A screw lift raises a welding boom on four vertical shafts. This part joins the lift nut to the lower ends of the shafts and travels 155 mm with them. Datum: the screw's axis.

- Shafts: 25 mm, at x ±63, y ±63, with an M8 thread in each end face.
- Lift nut: 34 mm body that may pass through the part, and a 60 mm flange with M6 threads at x ±17, y ±17.
- Load: up to 2,500 N along the screw when the drive stalls against its stop.
- Two inductive switches see the part at the ends of travel. Their faces are at y -56.5 and need a gap of about 1.5 mm. Their 20 mm square post stands at x 0, y -70.
- Two 7 mm cables rise at x 20 and 28, y 64 (either sign of x).
- It must pass a 170 x 186 mm opening at assembly.
- 200 a year, under cover, no paint needed.

Stall load and switches both point to steel: an inductive switch sees it best, and it is stiff in a flat plate. I cut 12 mm S235 by laser, drill it and zinc plate it.

The outline is 162 mm square, 18 mm beyond the shaft centres, and passes the opening. A notch 66 mm wide on one side brings the edge to y -55, which gives the switches their 1.5 mm and clears their post by 5 mm. The same notch opposite lets the cables rise, and keeps the plate symmetrical, so it fits either way round.

The weakest section runs through the middle, where a 34.6 mm hole takes the nut: 110 - 34.6 = 75.4 mm wide. Half the load, 46 mm from the nut's screws to the shafts, gives 1,250 x 46 / (75.4 x 12² / 6) = 32 MPa. Shaft holes are 9 mm and nut holes 6.6 mm, so that the nut can centre itself before tightening.

The part in CadQuery (millimetres):

```python
"""Boom yoke."""

import cadquery as cq


def both(v, about=0):
    return (about - v, about + v)


def grid(xs, ys):
    """All points with these coordinates."""
    return [(x, y) for x in xs for y in ys]


CLEAR = {3: 3.4, 4: 4.5, 5: 5.5, 6: 6.6, 8: 9, 10: 11, 12: 13.5}
PLATE = 12
BOOM_LIFT = dict(d=20, shafts=(both(63), both(63)), shaft=25, yoke=227, screw=277, motor=(52, 70), range=[-20, 135], switches=(95, 256))
LIFT_NUT_SCREWS = (both(17), both(17))
YOKE_WAIST = 55

lift = BOOM_LIFT

x, y = lift["shafts"][0][1], lift["shafts"][1][1]

notches = (
    cq.Workplane("XY")
    .pushPoints(grid((0,), both(YOKE_WAIST + 50)))
    .rect(2 * x - 60, 100)
    .extrude(PLATE)
    .edges("|Z")
    .fillet(12)
)

part = (
    cq.Workplane("XY")
    .rect(2 * x + 36, 2 * y + 36)
    .extrude(PLATE)
    .edges("|Z")
    .fillet(12)
    .cut(notches)
)

part = (
    part.faces(">Z")
    .workplane(origin=(0, 0, PLATE))
    .hole(2 * 17.3)
    .pushPoints(grid(*lift["shafts"]))
    .hole(CLEAR[8])
    .pushPoints(grid(*LIFT_NUT_SCREWS))
    .hole(CLEAR[6])
)

result = part
```
